Each leg of a cargo drone starts at the edge of its centre frame, and needs a mount there.

Datum: the frame's edge, midway between its two plates. The plates are 2 mm thick and 45 mm apart, face to face. Each has two 4.5 mm holes for you, 7 mm in from the edge and 11 mm apart; M4 x 8 screws are stocked for them. The leg is a round 16 mm tube. Its axis crosses the edge 6 mm below the datum and slopes 32 degrees down and outward. It must be replaceable in the field.

In a hard landing the foot pushes up with 300 N, 335 mm out from the edge. You leave the housing through a window 23 mm wide, from 23 mm below the datum to 9 mm above. It gets wet. We build 240 a year.

The foot's 300 N at 335 mm is 100 N m at the frame's edge. Only the two plates together can take that: over 47 mm it is 2.1 kN in each, in opposite directions. So the mount is a post that fills the 45 mm gap, 14 mm deep, with two M4 threads at each end.

From the post a boss runs out at 32 degrees, with a 16 mm socket 40 mm long. A longer socket lowers the side load that the leg puts on its ends. The leg is clamped, not bonded, so that it can be changed. A saw cut 1.5 mm wide opens the boss along the top, and two M4 screws across a lug above the leg draw it shut.

All of this is one side view, 22 mm wide to pass the window, so it is milled from a 6061 block and faced to width. Inner corners of 5.5 mm suit a 10 mm cutter and spread the stress where boss meets post.

CAD program (build123d, mm):

```python
"""Leg bracket."""

import math
from build123d import *

LEAD_IN = 0.5
CLEAR = {3: 3.4, 4: 4.5, 5: 5.5}
BLOCK = 45
BLOCK_THREAD = 7.2
PLATE_IN = BLOCK / 2
LEG_D = 16
LEG_SLOPE = 32
BRACKET_Z = -6
BRACKET_W = 22
BRACKET_POST = 14
BRACKET_PITCH = 11
SOCKET_START, SOCKET_END, SOCKET_HALF, LUG_START, LUG_H, LUG_LINE, LUG_SCREWS = 4, 44, 11, 17, 17.5, 12.5, (24, 37)
SLIT, SLIT_SAW, SLIT_AT = 1.5, 50, (28, 29)
UP = (Align.CENTER, Align.CENTER, Align.MIN)
CUT = Mode.SUBTRACT


def polar(radius, angle):
    return radius * math.cos(math.radians(angle)), radius * math.sin(math.radians(angle))


def turned(point, angle):
    c, s = polar(1, angle)
    return point[0] * c - point[1] * s, point[0] * s + point[1] * c


def spun(points, axis=Axis.Z):
    """A body of revolution from (diameter, length) points."""
    with BuildPart() as body:
        with BuildSketch(Plane.XZ):
            Polygon(*[(d / 2, z) if axis == Axis.Z else (z, d / 2) for d, z in points], align=None)
        revolve(axis=axis)
    return body.part


def lead_in(d):
    """What a chamfer takes off the mouth of a bore that runs down from z = 0."""
    return spun([(0, 0), (d + 2 * LEAD_IN, 0), (d, -LEAD_IN), (0, -LEAD_IN)])


def on_socket(along, above=0):
    """A point of a leg bracket's side view, from its place along and above the leg's axis."""
    y, z = turned((along, above), -LEG_SLOPE)
    return y, z + BRACKET_Z


def bracket_section():
    edge = SOCKET_HALF / math.cos(math.radians(LEG_SLOPE))
    heel = ((PLATE_IN + BRACKET_Z - edge) / math.tan(math.radians(LEG_SLOPE)), -PLATE_IN)
    throat = (0, on_socket(LUG_START, LUG_H)[1])
    with BuildSketch() as section:
        Polygon((-BRACKET_POST, -PLATE_IN), heel, on_socket(SOCKET_END, -SOCKET_HALF), on_socket(SOCKET_END, LUG_H), on_socket(LUG_START, LUG_H),
                throat, (0, PLATE_IN), (-BRACKET_POST, PLATE_IN), align=None)
        corners = lambda *points: section.vertices().filter_by(lambda v: any(math.dist((v.X, v.Y), p) < 0.01 for p in points))
        fillet(corners(on_socket(SOCKET_END, LUG_H), on_socket(LUG_START, LUG_H)), 4)
        fillet(corners(heel, throat), 5.5)
    return section.sketch


axis = Plane((0, *on_socket(SOCKET_START)), z_dir=(0, *polar(1, -LEG_SLOPE)))
with BuildPart() as bracket:
    extrude(Plane.YZ * bracket_section(), amount=BRACKET_W / 2, both=True)
    with Locations(axis):
        Cylinder(LEG_D / 2, SOCKET_END, align=UP, mode=CUT)
    with Locations(axis.offset(SOCKET_END - SOCKET_START)):
        add(lead_in(LEG_D), mode=CUT)
    with BuildSketch(Plane.YZ):
        with Locations(on_socket(SLIT_AT[0] + SLIT_SAW / 2, SLIT_AT[1])):
            SlotCenterToCenter(SLIT_SAW, SLIT_SAW, rotation=-LEG_SLOPE)
    extrude(amount=SLIT / 2, both=True, mode=CUT)
    with Locations(*[Plane.YZ * Pos(on_socket(s, LUG_LINE)) for s in LUG_SCREWS]):
        Hole(2)
        Cylinder(CLEAR[4] / 2, BRACKET_W, align=UP, mode=CUT)
    with Locations(*[(s * BRACKET_PITCH / 2, -BRACKET_POST / 2, z) for s in (-1, 1) for z in (PLATE_IN - BLOCK_THREAD, -PLATE_IN)]):
        Cylinder(2, BLOCK_THREAD, align=UP, mode=CUT)

result = bracket.part
```
